Requirements for one of the two uprights that hold a small roller above a track beam, where it keeps the track's upper run from sagging. Heights are from the beam's flat top, y from the track's middle.

- Axle: 20 mm, fixed, its axis at height 52.
- The upright's inner face is at y 45. A 26 mm sleeve ends 0.3 mm short of it, and presses on it once the nut has drawn the upright in; outside it come a 30 mm washer and an M16 nut.
- The track's underside is at height 95, and its guide horns reach out to y 36.
- Load: 250 N down and 250 N sideways at the axle, as the track slews.
- Mud, water and grit.
- 600 a year.

Of the track's two loads the sideways push decides, since it bends the upright about its foot: 250 N × 52 mm = 13 N m. A plate 38 wide and 8 thick has 405 mm³ there and sees 32 MPa, well inside what S235 bears.

Tightening bends it more. To close the 0.3 mm at the sleeve would take 2.2 kN and 280 MPa if the foot were rigid, past the 235 MPa at which S235 yields. The beam's top, 6 mm thick, turns with the foot and takes part of that. Whatever still yields does so once, by less than 0.1 mm at the axle, and from then on the upright bears the track's push elastically.

It is a flat laser-cut blank with a straight foot, welded to the beam's top. The upper end is a half circle about the axle. It ends at height 71, so the track has 24 mm of room.

The hole is 20.3 mm, which lets the axle slide through both uprights after welding and leaves almost 9 mm of metal on each side. The washer lies wholly on the plate, with 4 mm round it.

The part in build123d (millimetres):

```python
"""Top roller lug. Its origin is on the axle's axis, with y up and z along the axle; TOP_Z and BEAM_TOP are heights above the floor."""

import functools
from build123d import *

TOP_Z = 272
BEAM_TOP = 220
TOP_BEARING = (20, 42, 12, 27)  # 6004 2RS C3
TOP_LUG_W = 38
TOP_LUG_T = 8


def make_top_lug():
    with BuildPart() as lug:
        with BuildSketch():
            Circle(TOP_LUG_W / 2)
            Rectangle(TOP_LUG_W, TOP_Z - BEAM_TOP, align=(Align.CENTER, Align.MAX))
            Circle(TOP_BEARING[0] / 2 + 0.15, mode=Mode.SUBTRACT)
        extrude(amount=TOP_LUG_T)
    return lug.part


once = functools.cache(lambda make, *sizes: make(*sizes))

result = once(make_top_lug)
```
